- The mouth of a wooden shear handle splits when the steel root inside it is pushed sideways. This part must prevent that, and pass the handle's end thrust to the lever.
- Datum: the lever's flat shoulder, about 24 × 12 mm.
- Through the middle comes the lever's root, 14 × 9 mm with R2 corners and a 1 mm fillet at the shoulder.
- The handle's end is a 26.2 mm spigot from 1.5 to 23.5 mm, with a 2.5 mm corner radius. A round groove, 0.7 mm deep, runs about it at 9.5 mm. Behind the spigot the handle is 32 mm across.
- It must stay on the handle when the wood dries.
- Splitting force: about 0.8 kN.
- Outdoors, often wet; 40,000 a year.

A closed cup does both jobs: its wall hoops the wood and its bottom sits between handle and shoulder. It is deep-drawn from 1.5 mm DC01, which 40,000 a year justifies, and zinc plated against the wet. The hoop stress is low: 800 N over two walls of 21.5 × 1.5 mm is about 12 MPa.

The inside is 26 mm, a 0.2 mm press on the spigot. At 23 mm long it stops 0.5 mm short of the handle's step, so the spigot seats on the bottom first.

The outer bottom radius of 3.5 mm suits drawing, and its 2 mm inside clears the spigot's corner. The slot, 15.6 × 10.6 mm, leaves 0.8 mm a side for the root's fillet, which is only 0.02 mm high there, and is pierced after drawing so that it keeps its shape.

Once the cup is on, four dents are punched 0.6 mm into the groove. They hold it if the wood shrinks.

The part in CadQuery (millimetres):

```python
"""Ferrule. Pressed on the handle, then punched into its groove."""

import cadquery as cq

ROOT_W = 14
ROOT_T = 9
ROOT_R = 2
FERRULE_D, FERRULE_L, FERRULE_WALL, FERRULE_R = 29, 23, 1.5, 3.5
SLOT_PLAY = 0.8  # a side, to clear the root's fillet
DENTS, DENT_AT, DENT_R, DENT_DEPTH, DENT_ANGLE = 4, 9.5, 1.5, 0.6, 45
SLOT = (ROOT_W + 2 * SLOT_PLAY, ROOT_T + 2 * SLOT_PLAY, ROOT_R + SLOT_PLAY)
DENT_CENTRE = FERRULE_D / 2 + DENT_R - DENT_DEPTH


def ferrule_cup():
    """The ferrule as drawn and pierced."""
    width, thickness, radius = SLOT
    slot = (
        cq.Workplane("XY")
        .rect(width, thickness)
        .extrude(FERRULE_WALL)
        .edges("|Z")
        .fillet(radius)
    )
    return (
        cq.Workplane("XY")
        .circle(FERRULE_D / 2)
        .extrude(FERRULE_L)
        .edges("<Z")
        .fillet(FERRULE_R)
        .faces(">Z")
        .shell(-FERRULE_WALL)
        .cut(slot)
    )


def dent_spheres(radius):
    """A ball at each dent."""
    return (
        cq.Workplane("XY", origin=(0, 0, DENT_AT))
        .polarArray(DENT_CENTRE, DENT_ANGLE, 360, DENTS)
        .sphere(radius)
    )


bulges = dent_spheres(DENT_R + FERRULE_WALL).intersect(
    cq.Workplane("XY").circle((FERRULE_D - FERRULE_WALL) / 2).extrude(FERRULE_L)
)

result = ferrule_cup().union(bulges).cut(dent_spheres(DENT_R))
```
